A hand-driven disconnector shaft must stop dead at both ends of a 62° turn. This part turns with the shaft and meets two fixed, adjustable bolts.

- Datum: shaft axis, switch closed; x towards the breaker, z up. Seen with x to the right, opening is anticlockwise.
- Bolt heads, 13 mm across flats, end at x = -8.2 mm and face +x. One is 32 mm above the axis and stops opening. The other is 32 mm below and stops closing.
- The bolts' centre lines lie 10 mm outside the frame's web. A shaft bush stands 4 mm out of the web.
- The shaft is 29.8 mm thick. A steel hub on it, 40 mm outside and 30 mm bore, is cross-pinned and carries this part on its end face.
- Load: 160 Nm against either bolt, so 160 / 0.032 = 5 kN.
- Indoor, dry. 1,000 a year.

Two stops, one above the shaft and one below, call for two lobes on one plate. It is laser-cut from 8 mm mild steel, which welds well to the hub, and zinc-plated after welding.

Each lobe ends in an 8 mm radius centred 32 mm from the axis, so it meets its bolt head squarely, and still meets it well when the bolt is adjusted. The lobes stand 118.7° apart. After 62° of travel the second one is exactly where its bolt waits.

A lobe is 16 mm wide. The 5 kN acts 9.4 mm outside the corners where it joins the round body, so the bending stress there is 5,000 x 9.4 / 341 = 138 MPa, against 235 at yield.

The body's radius is 24 mm. That leaves a 4 mm ledge round the hub for the weld, and still clears the corners of the bolt heads by nearly 2 mm. The bore is 30.5 mm, looser than the hub's, so the hub alone locates the cam on the shaft. At 8 mm thick and centred on the bolts, the plate clears the bush by 2 mm.

The part in CadQuery (millimetres):

```python
"""Main cam, with the switch closed: x towards the breaker, y down, z along the shaft and away from the frame."""

from math import atan2, cos, degrees, radians, sin
import cadquery as cq

FRAME_X = 35
FRAME_T = 4
FLANGE_X = FRAME_T - FRAME_X
BORE = 30
MAIN_OPEN = 62
CAM_T, CAM_R, LOBE_R, STOP_ARM = 8, 24, 8, 32
STOP_L = 16
STOP_HEAD = 5.3
STOP_SET = 1.5
STOP_X = FLANGE_X + STOP_SET + STOP_L + STOP_HEAD


def spoke(r, angle):
    return cq.Vector(r * cos(radians(angle)), r * sin(radians(angle)))


shaft_x = 0
travel = MAIN_OPEN

lobe = cq.Vector(STOP_X + LOBE_R - shaft_x, STOP_ARM)
angle = degrees(atan2(lobe.y, lobe.x))
plate = cq.Workplane("XY").circle(CAM_R).extrude(CAM_T / 2, both=True)
for tip in (lobe, spoke(lobe.Length, travel - angle)):
    arm = (
        cq.Workplane("XY")
        .center(tip.x / 2, tip.y / 2)
        .slot2D(tip.Length + 2 * LOBE_R, 2 * LOBE_R, degrees(atan2(tip.y, tip.x)))
        .extrude(CAM_T / 2, both=True)
    )
    plate = plate.union(arm)

result = plate.faces(">Z").workplane(origin=(0, 0, 0)).hole(BORE + 0.5)
```
